Design the bolt that keeps a parachute door shut. A solenoid holds it out; when the current stops, an 8 N spring must pull it back 10 mm under load, every time.

Distances are from the face of the solenoid's plunger, in the engaged position. The plunger is 7 mm in diameter and has an M4 thread 10 mm deep in its face. A linear ball bush for a 6 mm h6 shaft reaches from 2.5 to 37.5 mm. The door carries a roller of 13 mm diameter, centred at 51 mm, which presses on the bolt from the side with up to 130 N. After the 10 mm stroke the roller must pass freely. The bay is damp and cold. One per aeroplane, 1,500 a year.

The length is nearly fixed. Engaged, the bolt must reach past the roller's centre at 51 mm; withdrawn by 10 mm, it must lie ahead of the roller's edge at 44.5 mm. At 54 mm it overlaps the centre by 3 mm and clears the edge by 0.5 mm.

The balls of the bush run directly on the bolt, so it needs a hard surface ground to 6 h6. I turn it from 16MnCr5, case harden it and grind it. The M4 stud, 8 mm long, is kept out of the hardening, as a hard thread would be brittle. An undercut of 3 mm diameter behind the thread lets the shoulder seat on the plunger. The shape doesn't lock the thread, and one loose turn would push the tip out by 0.7 mm, more than the 0.5 mm of clearance at the roller. I therefore have both threads degreased and the stud screwed in with threadlocking compound, with the shoulder hard against the plunger.

130 N acts 13.5 mm outside the bush: 1.76 N m, or 83 MPa in a 6 mm shaft. The tip has a 0.5 mm chamfer to enter over the roller.

Left dry, the bare steel would rust in the damp bay, and rust under the balls can hold the bolt against the 8 N spring. Once the threadlocking compound has set, I therefore have the bolt's shank and the balls of the bush coated with a rust-inhibiting oil that stays thin in the cold, and again whenever the parachute is packed.

The part in CadQuery (millimetres):

```python
"""Door bolt."""

import cadquery as cq

BOLT_LENGTH = 54
BOLT_STUD = (4, 8)  # thread and length; goes in degreased, with threadlocking compound

DOOR_BOLT = [(1.5, -BOLT_STUD[1]), (2, 0.5 - BOLT_STUD[1]), (2, -1.6), (1.5, -1.6), (1.5, 0), (2.996, 0), (2.996, BOLT_LENGTH - 0.5), (2.5, BOLT_LENGTH)]  # 6 h6, oiled against rust once the compound has set

bolt = (
    cq.Workplane("XZ")
    .polyline([(0, DOOR_BOLT[0][1]), *DOOR_BOLT, (0, BOLT_LENGTH)])
    .close()
    .revolve(360, (0, 0, 0), (0, 1, 0))
)

result = bolt
```
